- Covers a field of air holes in the side of a drone's belly box, where its fuel cells breathe.
- The field has 13 x 3 holes of 24 mm at 27 mm pitch: 348 mm long and 78 mm high overall, in a flat plastic wall that leans 3° from upright.
- Must let cooling air in, shed rain and the lance's spray, and keep fingers from the holes.
- The wall is thin and moves with heat, from -40 to 50 °C.
- No load but handling.
- 200 a year, one pattern for both sides.

Sloping slats do all three jobs, but they can't be pulled from a simple mould, and 200 a year don't pay for a complicated one. Sintered PA12 needs no tool and builds the slats as they are.

The slats fall outward at 45°. Gaps are 8 mm high in a body 8 mm thick, so each drops by its own height on the way out and level spray meets a slat. Measured square to the slats the gap is 5.7 mm, too narrow for a finger. Four bays of 84 mm with 4 mm ribs between them cover the 348 mm, and eight gaps at 10 mm pitch cover the 78 mm. Long slats without ribs would be only 1.4 mm thick and would flap.

Because the gaps come out 8 mm lower than they go in, the 368 x 94 mm frame sits 4 mm low, which leaves an even 4 mm border above and below. The back is flat for foam tape, which lets wall and louvre expand apart.

The part in CadQuery (millimetres):

```python
"""Inlet louvre. Its slats fall outward at 45 degrees, shed spray and keep fingers out; z points away from the box."""

import math
import cadquery as cq


def sin(degrees):
    return math.sin(math.radians(degrees))


def cos(degrees):
    return math.cos(math.radians(degrees))


LOUVRE_L, LOUVRE_H, LOUVRE_T, LOUVRE_BAYS, BAY_L, BAY_PITCH, SLATS, SLAT_PITCH, SLAT_GAP = 368, 94, 8, 4, 84, 88, 8, 10, 8

louvre = (
    cq.Workplane("XY", origin=(0, -LOUVRE_T / 2, 0))
    .box(LOUVRE_L, LOUVRE_H, LOUVRE_T, centered=(True, True, False))
    .edges("|Z")
    .fillet(8)
    .faces(">Z")
    .edges()
    .chamfer(2)
)

fall, rise = 2 * LOUVRE_T * sin(45), 2 * LOUVRE_T * cos(45)
gap = (
    cq.Workplane("YZ")
    .polyline([
        (-SLAT_GAP / 2, 0),
        (SLAT_GAP / 2, 0),
        (SLAT_GAP / 2 - fall, rise),
        (-SLAT_GAP / 2 - fall, rise),
    ])
    .close()
    .extrude(BAY_L / 2, both=True)
    .val()
)
gaps = (
    cq.Workplane("XY")
    .rarray(BAY_PITCH, SLAT_PITCH, LOUVRE_BAYS, SLATS)
    .eachpoint(lambda loc: gap.moved(loc))
)

result = louvre.cut(gaps)
```
